To let a microscope's head turn right round and lift off, a round foot under the head is gripped in a socket by three M4 screws, 120 degrees apart and 6.5 mm below the joint face; it must be drawn down by them. Two of the screws stay set, their flat 3 mm tips 17.47 mm from the axis, while the third is a thumbscrew pressing with about 250 N, and the head leaves by moving 2.5 mm toward it and then up, out of a pocket 42.5 mm across and 12 deep. The foot also carries a 25 mm tube lens, 6 mm thick, with its lower face 8 mm below the joint, and fixes to a floor plate 4.5 mm thick that lies on the joint face; 3,000 a year.

A cone that widens downward turns the screws' push into a pull on the joint. It runs from 31.4 mm diameter at 3 mm depth to 37 mm at 11 mm, about 19 degrees from the axis. The thumbscrew's 250 N then gives 250 x tan 19.3° = 88 N downward at its own tip, less friction.

The 37 mm is settled by the way out. Shifted 2.5 mm, the rim reaches 18.5 - 1.25 = 17.25 mm toward each set screw and passes its tip at 17.47. On the other side it reaches 21.0 of the pocket's 21.25 mm. The foot ends at 11.7 mm, clear of the floor.

Turned brass suits it: screws slide on it as the head swivels, and cone, thread and lens bore share an axis.

A 30 x 1 thread screws into the floor plate up to a 34 mm shoulder. The lens drops from above into a 25.1 mm bore and rests on a ledge open to 22 mm. The thinnest wall, 1.75 mm, is at the thread relief.

The model, in CadQuery:

```python
"""Dovetail."""

import cadquery as cq

CEMENT = 0.1
FLOOR_T = 4.5

edge = 0.3
thin_edge = 0.23  # on the short steps
bore_r = (25 + CEMENT) / 2

# (r, z) corners: up the outside, then down the bore, with the square outer corners broken
profile = [
    (37 / 2 - thin_edge, -11.7),
    (37 / 2, -11.7 + thin_edge),
    (37 / 2, -11),
    (31.4 / 2, -3),
    (31.4 / 2, -1),
    (34 / 2 - edge, -1),
    (34 / 2, -1 + edge),
    (34 / 2, -edge),
    (34 / 2 - edge, 0),
    (28.6 / 2, 0),
    (28.6 / 2, 1.2),
    (30 / 2 - thin_edge, 1.2),
    (30 / 2, 1.2 + thin_edge),
    (30 / 2, FLOOR_T - edge),
    (30 / 2 - edge, FLOOR_T),
    (bore_r + edge, FLOOR_T),
    (bore_r, FLOOR_T - edge),
    (bore_r, -8),
    (22 / 2, -8),
    (22 / 2, -11.7 + edge),
    (22 / 2 + edge, -11.7),
]

result = cq.Workplane("XZ").polyline(profile).close().revolve(360, (0, 0, 0), (0, 1, 0))
```
